- Joins a drive wheel's tyre to its gearbox on a warehouse robot.
- The polyurethane tread is moulded onto this part: 180 mm outside, 50 wide, 10 thick.
- Measured outward from the tyre's inner edge, the gearbox's case, 112 mm across, reaches to 30. Its output flange, 80 across, ends at 38 and has a pilot of 39.97, 6 long, and eight M5 threads on a 62 mm circle.
- About 1,000 N on the tyre and up to 70 N m of drive torque.
- Technicians change worn wheels on site, from outside, with hand tools.
- 3,000 a year; the foundry pours without cores.

The gearbox reaches 38 mm into a wheel 50 mm wide, so the hub is a cup that opens inward. The load then acts over the gearbox's bearings instead of outboard of them.

A solid disc would lose about two thirds of its metal to chips. The cup is therefore sand cast in A356 and turned all over. Its bore narrows from 144 to 140 mm toward the web, so it leaves the sand without a core, and it clears the 112 mm case by 14 mm or more.

The rim is 160 mm across for the 10 mm tread. The web is 8 mm thick and sits on the flange at 38 mm, centred by a 40 mm bore. Eight 5.5 mm holes take the screws; at 70 N m each carries 70 / 0.031 / 8 = 280 N, which friction holds. Two more holes are for M6 jacking threads, which push a stuck wheel off its pilot.

CAD program (FreeCAD, mm):

```python
"""Wheel hub."""

import math

import FreeCAD as App
import Part
from FreeCAD import Vector

CLEARANCE = {3: 3.4, 4: 4.5, 5: 5.5, 6: 6.6, 8: 9, 10: 11}
WHEEL_W = 50
HUB_D = 160
HUB_BORE = 144
HUB_WEB = (38, 46)
HUB_PILOT = 40
HUB_PCD = 62


def polar(r, angle):
    return r * math.cos(math.radians(angle)), r * math.sin(math.radians(angle))


def circle_of(pcd, count, start=0.0):
    return [polar(pcd / 2, start + k * 360 / count) for k in range(count)]


def holes(d, z0, z1, at):
    return [Part.makeCylinder(d / 2, z1 - z0, Vector(x, y, z0)) for x, y in at]


def turned(profile):
    """Revolves a closed profile of (diameter, z) points about z."""
    points = [Vector(d / 2, 0, z) for d, z in profile]
    section = Part.Face(Part.makePolygon(points + points[:1]))
    return section.revolve(Vector(0, 0, 0), Vector(0, 0, 1), 360)


inner, outer = HUB_WEB
hub = turned([(HUB_BORE, 0), (HUB_D, 0), (HUB_D, WHEEL_W), (HUB_BORE, WHEEL_W), (HUB_BORE - 8, outer), (HUB_PILOT, outer),
              (HUB_PILOT, inner + 0.5), (HUB_PILOT + 1, inner), (HUB_BORE - 12, inner), (HUB_BORE - 4, inner - 4)])
hub = hub.cut(holes(CLEARANCE[5], inner, outer, circle_of(HUB_PCD, 8)))
hub = hub.cut(holes(6, inner, outer, circle_of(HUB_PCD, 2, 22.5)))  # jacking threads

result = hub
Part.show(result)
```
